Each of our 1,500 grippers a year needs a blank identification label, to be marked later.

It goes on a flat, hard-anodised side of the aluminium body. Measured from the front lower corner of that side, the clear area runs from 13 to 44 mm lengthwise and from 1 to 21 mm in height. A jaw opening lies in front of this area, and a screw pocket lies above it.

Some grease can creep from the jaws, and hands will rub the label during fitting. It must stay flat, add no noticeable thickness and not reach the edges of the clear area. There is no mechanical load. The machine hall is dry.

Grease and rubbing rule out plain paper. I use self-adhesive polyester film, 0.1 mm thick, cut on a steel-rule die.

The label is 25.4 × 12.4 mm. In a clear area 31 × 20 mm, that leaves 2.8 mm at each end and 3.8 mm above and below when centred, so hand placement has some tolerance and no edge hangs over the jaw opening or screw pocket.

The corners have a 0.8 mm radius because sharp film corners catch and peel first. The face stays plain for later marking, with no holes or folds.

The model, in FreeCAD:

```python
"""Label."""

import FreeCAD as App
import Part
from FreeCAD import Vector

LABEL_L, LABEL_W, LABEL_T, LABEL_R = 25.4, 12.4, 0.1, 0.8

label = Part.makeBox(LABEL_L, LABEL_W, LABEL_T, Vector(-LABEL_L / 2, -LABEL_W / 2, 0))
corners = [
    e for e in label.Edges
    if abs(e.Vertexes[0].Z - e.Vertexes[-1].Z) > LABEL_T / 2
]
label = label.makeFillet(LABEL_R, corners)

result = label
Part.show(result)
```
